- This is the output end of a 16 kW servo motor: it carries the front bearing and shaft seal and bolts the motor to its machine.
- Datum: the flange face, z toward the motor's rear.
- Machine: 250.02 mm female pilot, at least 5 mm deep; four M16 bolts on a 300 mm circle, at 45°. Nothing else may stand proud of the face.
- Housing: front face at z = 22, bore 224 mm, M8 threads at (±114, ±72) and (±72, ±114).
- Bearing 55 × 100 × 21 at z = 17 to 38, with a 2 mm circlip on the shaft before it. Seal 50 × 68 × 8 at z = 2 to 10.
- A retainer ring, 142 mm across and 6 mm thick, clamps the bearing from behind with four M6 screws on a 122 mm circle, each with a 1 mm copper sealing ring under its head.
- Winding and rotor need the room beyond z = 50.
- Loads: 276 Nm, and 57.5 kg of motor overhung. Up to 100 °C, IP65.
- 300 a year.

Bearing, seal and housing spigot must share one axis, so the shield is milled from 6061-T6 plate with those seats cut in one set-up. At 300 a year that needs no casting pattern.

The flange is 256 mm square and 22 mm thick, with a 249.99 mm pilot 4.5 mm high. The eight M8 heads are sunk to a seat 9 mm deep, so they lie below the face. A spigot of 223.97 mm enters the housing by 9 mm and carries an O-ring groove.

Between the spigot and the 150 mm hub the plate is pocketed to a 16.5 mm web. A 90 mm relief before the bearing clears the circlip. At 100 °C the aluminium seat opens by about 0.09 mm round the steel ring, so the retainer has to hold the bearing endways. A raised rim, bored to 142.4 mm, centres that retainer. The bearing's rings are 21 mm wide at most and may be 0.15 mm narrower, so with a seat 21 mm deep the retainer would land on the hub and leave up to 0.15 mm of end play. The hub's face inside the rim therefore lies 0.2 mm lower, at z = 37.8. The seat is 20.8 mm deep, with a tolerance of +0/−0.05 mm, so the ring stands 0.05 to 0.25 mm proud and is gripped.

The model, in CadQuery:

```python
"""Front shield."""

import math
import cadquery as cq

CLEAR = {2.5: 2.7, 3: 3.4, 4: 4.5, 5: 5.5, 6: 6.6, 8: 9, 10: 11}
SINK = {4: 8, 5: 10, 6: 11, 8: 14, 10: 17}
LEAD = 1  # lead-in on pilots, bores and shaft ends
PILOT_D, PILOT_PLAY, BOLT_CIRCLE = 250, 0.01, 300  # j6
BODY_FRONT = 22
TIE_AT = (114, 72)
STATOR_D = 224
FRONT_BEARING, FRONT_BEARING_Z = (55, 100, 21), 17  # 6211
SEAL, SEAL_Z = (50, 68, 8), 2
CORD_DEPTH = 1.95
CORD_GROOVE = 3.3
FLANGE, FLANGE_CUT, FLANGE_R, FLANGE_HOLE = 256, 18, 6, 18.5
MOTOR_PILOT_H = 4.5
SPIGOT_L = 9
SPIGOT_BORE = 206
SPIGOT_PLAY = 0.03
FRONT_HUB_D, FRONT_WEB, RELIEF_D, RELIEF_Z, FRONT_MOUTH = 150, 12, 90, 11, 54
HUB_END = FRONT_BEARING_Z + FRONT_BEARING[2]
RETAINER_D = 142
RETAINER_R = 61
RETAINER_SEAT = 10
TIE_SEAT = 9
RETAINER_PILOT, HUB_RIM = RETAINER_D + 0.4, HUB_END + 2  # the hub's rim centres the retainer
HUB_FACE = HUB_END - 0.2  # +0/-0.05; a bearing ring 0.15 under width still stands proud, so the retainer grips it


def polar(r, degrees):
    return r * math.cos(math.radians(degrees)), r * math.sin(math.radians(degrees))


def circle_of(r, count, start=0):
    return [polar(r, start + 360 * k / count) for k in range(count)]


def section(points):
    """A round piece from its half section, (r, z), revolved about z."""
    return cq.Workplane("XZ").polyline(points).close().revolve(360, (0, 0, 0), (0, 1, 0))


def from_front(z):
    """A workplane for holes that are drilled toward +z."""
    return cq.Workplane(cq.Plane(origin=(0, 0, z), xDir=(1, 0, 0), normal=(0, 0, -1)))


def quarters(points):
    """Points of the first quarter, repeated all round."""
    return list(points) + [(-y, x) for x, y in points] + [(-x, -y) for x, y in points] + [(y, -x) for x, y in points]


TIES = quarters([TIE_AT, TIE_AT[::-1]])
BOLTS = circle_of(BOLT_CIRCLE / 2, 4, 45)
RETAINER_SCREWS = circle_of(RETAINER_R, 4, 45)


def seal_groove(d, z):
    """The corners of an O-ring's groove about z in a spigot of diameter d, toward +z."""
    r, z0, z1 = d / 2, z - CORD_GROOVE / 2, z + CORD_GROOVE / 2
    return [(r, z0), (r - CORD_DEPTH, z0), (r - CORD_DEPTH, z1), (r, z1)]


FRONT_CORD_Z = BODY_FRONT + 4

spigot, seat = (STATOR_D - SPIGOT_PLAY) / 2, FRONT_BEARING[1] / 2
spigot_end = BODY_FRONT + SPIGOT_L

flange = (
    cq.Workplane("XY")
    .rect(FLANGE, FLANGE)
    .extrude(BODY_FRONT)
    .edges("|Z")
    .chamfer(FLANGE_CUT)
    .edges("|Z")
    .fillet(FLANGE_R)
)
motor_pilot = (
    cq.Workplane("XY")
    .circle((PILOT_D - PILOT_PLAY) / 2)
    .extrude(-MOTOR_PILOT_H)
    .faces("<Z")
    .edges()
    .chamfer(LEAD)
)
stator_spigot = section([
    (0, BODY_FRONT),
    (spigot, BODY_FRONT),
    *seal_groove(2 * spigot, FRONT_CORD_Z),
    (spigot, spigot_end - LEAD),
    (spigot - LEAD, spigot_end),
    (0, spigot_end),
])
pocket = (
    cq.Workplane("XY", origin=(0, 0, FRONT_WEB))
    .circle(SPIGOT_BORE / 2)
    .circle(FRONT_HUB_D / 2)
    .extrude(HUB_END - FRONT_WEB)
)
hub = cq.Workplane("XY", origin=(0, 0, FRONT_WEB)).circle(FRONT_HUB_D / 2).extrude(HUB_RIM - FRONT_WEB)
retainer_recess = section([
    (0, HUB_FACE),
    (RETAINER_PILOT / 2, HUB_FACE),
    (RETAINER_PILOT / 2, HUB_RIM - LEAD),
    (RETAINER_PILOT / 2 + LEAD, HUB_RIM),
    (0, HUB_RIM),
])
bore = section([
    (0, -MOTOR_PILOT_H),
    (FRONT_MOUTH / 2, -MOTOR_PILOT_H),
    (FRONT_MOUTH / 2, SEAL_Z),
    (SEAL[1] / 2, SEAL_Z),
    (SEAL[1] / 2, RELIEF_Z - LEAD / 2),
    (SEAL[1] / 2 + LEAD / 2, RELIEF_Z),
    (RELIEF_D / 2, RELIEF_Z),
    (RELIEF_D / 2, FRONT_BEARING_Z),
    (seat, FRONT_BEARING_Z),
    (seat, HUB_FACE - LEAD),
    (seat + LEAD, HUB_FACE),
    (0, HUB_FACE),
])

part = flange.union(motor_pilot).union(stator_spigot).cut(pocket).union(hub).cut(retainer_recess).cut(bore)

part = part.copyWorkplane(from_front(0)).pushPoints(BOLTS).hole(FLANGE_HOLE)
part = part.copyWorkplane(from_front(0)).pushPoints(TIES).cboreHole(CLEAR[8], SINK[8], TIE_SEAT)
part = (
    part.copyWorkplane(from_front(-MOTOR_PILOT_H))
    .pushPoints(RETAINER_SCREWS)
    .cboreHole(CLEAR[6], SINK[6], MOTOR_PILOT_H + RETAINER_SEAT)
)

result = part
```
